Datum: the floor, under the arm's vertical turning axis; distances run forward from there.
- Job: soften a fall in front of a therapy robot. The rider weighs up to 150 kg and sits about 900 mm up.
- It lies over a steel floor plate 20 mm thick and 1,200 mm wide, which ends at 2,540 with 150 mm corner radii.
- Four anchor nuts stand on that plate at 1,500 and 2,400, each 500 mm off the centre line. They need 40 mm across and 45 mm of height.
- Behind it stands a plinth. Its front leans back 30° and curves about a point 2,200 behind the datum; at 350 mm height it is at 1,016.
- A 95 mm thick pad covers the plinth's front. Its lower end is cut from 117 mm high at the plinth to 150 mm at its face.
- Room, with an edging: to 2,800 forward and 700 to each side.
- Indoors; shoes, and disinfectant daily.
- Ten a year.

A falling rider needs depth of foam over steel, and feet need a flat top. I mould it in one piece from foam and spray on a polyurethane skin, which shuts the pores against disinfectant.

The top lies at 122 mm. That leaves 102 mm of foam over the floor plate. A 20 mm recess underneath takes the plate with 0.5 mm to spare all round, so the mat also reaches the floor outside it and can't slide sideways or back. Toward the plinth the recess is open, so it doesn't stop the mat from creeping forward; hook-and-loop tape on the plate does that. Four tapered pockets, 60 mm wide at the floor, clear the anchor nuts and still leave 52 mm above them.

At the back the surface sweeps up on a curve to meet the plinth pad at 150 mm, so no hard corner or gap is left where a foot or head may land. The rear follows the plinth's arc. The other sides lean in 6°, and the front corners are rounded by 194 mm. How well it cushions a fall is to be tested.

The model, in build123d:

```python
"""Mat. The origin is the datum on the floor; forward is -X, and Z is up."""

import math
from build123d import *

def tan(degrees):
    return math.tan(math.radians(degrees))


DECK = 350
BOW_CENTRE, BOW_LEAN, BOW_TOP = 2200, 30, -1016  # the plinth's front is an arc about this x
PAD_TOP = 372
PAD_THICK = 95
PAD_MITRE = 40
PAD_EDGE = 4
MAT_FRONT, MAT_HALF, MAT_HIGH, MAT_CORNER, MAT_LEAN, MAT_SWEEP_R, MAT_TRIM = -2710, 645, 122, 210, 6, 150, 16
CAST_DRAFT = 1.5
FLOOR_THICK, FLOOR_FRONT, FLOOR_REAR, FLOOR_HALF, FLOOR_CORNER = 20, -2540, 440, 600, 460
FLOOR_ANCHORS = [(x, s * y) for x, y in ((-2400, 500), (-1500, 500), (-700, 480), (250, 400)) for s in (1, -1)]
ANCHOR_POCKET = (60, 50)


def outline(corners):
    """A flat face through corners (x, y, radius)."""
    turn = sum(a[0] * b[1] - a[1] * b[0] for a, b in zip(corners, [*corners[1:], corners[0]]))
    face = Face(Wire.make_polygon([c[:2] for c in corners[:: 1 if turn > 0 else -1]]))
    for x, y, radius in (c for c in corners if len(c) > 2 and c[2]):
        face = face.fillet_2d(radius, [face.vertices().sort_by_distance((x, y, 0))[0]])
    return face


def both_sides(corners):
    """Corners of one side, then their mirror images."""
    return [*corners, *((x, -y, r) for x, y, r in reversed(corners) if y)]


def turned(profile):
    """A round body about Z through corners (radius, z)."""
    return Solid.revolve(Plane.XZ * outline(profile), 360, Axis.Z)


def boss(radius, z0, z1, parting=0, draft=CAST_DRAFT):
    """A round cast boss, widest at the parting."""
    ends = [(radius - abs(z - parting) * tan(draft), z) for z in (z0, z1)]
    return turned([(0, z0), ends[0], *([(radius, parting)] if min(z0, z1) < parting < max(z0, z1) else []), ends[1], (0, z1)])


def fall_mat_profile():
    """Mat and plinth pad in section along the middle, as (radius about the bow's centre, height)."""
    lean = math.radians(BOW_LEAN)
    back = lambda z: BOW_CENTRE - BOW_TOP + (DECK - z) * tan(BOW_LEAN)
    front = lambda z: back(z) + PAD_THICK / math.cos(lean)
    return outline([(back(PAD_TOP), PAD_TOP, PAD_EDGE), (front(PAD_TOP), PAD_TOP, 0), (front(MAT_HIGH), MAT_HIGH, MAT_SWEEP_R / 2), (5200, MAT_HIGH, 0), (5200, 0, 0), (back(0), 0, MAT_SWEEP_R + 80)]), front, back


def fall_mat_body(upper):
    profile, front, back = fall_mat_profile()
    mitre = outline([(front(150) + 200, 150 + 200 * tan(PAD_MITRE - 20), 0), (front(150) - 400, 150 - 400 * tan(PAD_MITRE - 20), 0), (3000, 600, 0), (front(150) + 200, 600, 0)])
    cut = (profile & mitre if upper else profile - mitre).face()
    return Pos(BOW_CENTRE) * Rot(Z=160) * Solid.revolve(Plane.XZ * cut, 40, Axis.Z)


def mat_plan(less):
    return Solid.extrude_taper(Pos(Z=-1) * outline(both_sides([(MAT_FRONT + less, MAT_HALF - less, MAT_CORNER - less), (0, MAT_HALF - less, 0)])), (0, 0, 250), MAT_LEAN)


def floor_outline(more=0):
    return both_sides([(FLOOR_FRONT - more, FLOOR_HALF + more, 150 + more), (FLOOR_REAR + more, FLOOR_HALF + more, FLOOR_CORNER + more)])


def floor_room():
    """What the floor plate and the nuts of its anchors take out of the mat."""
    d, high = ANCHOR_POCKET
    return Solid.extrude(Pos(Z=-5) * outline(floor_outline(0.5)), (0, 0, FLOOR_THICK + 5)) + [Pos(x, y) * boss(d / 2, 0, FLOOR_THICK + high, draft=5) for x, y in FLOOR_ANCHORS if x < BOW_TOP]


result = ((fall_mat_body(False) & mat_plan(MAT_TRIM)) - floor_room()).solid()
```
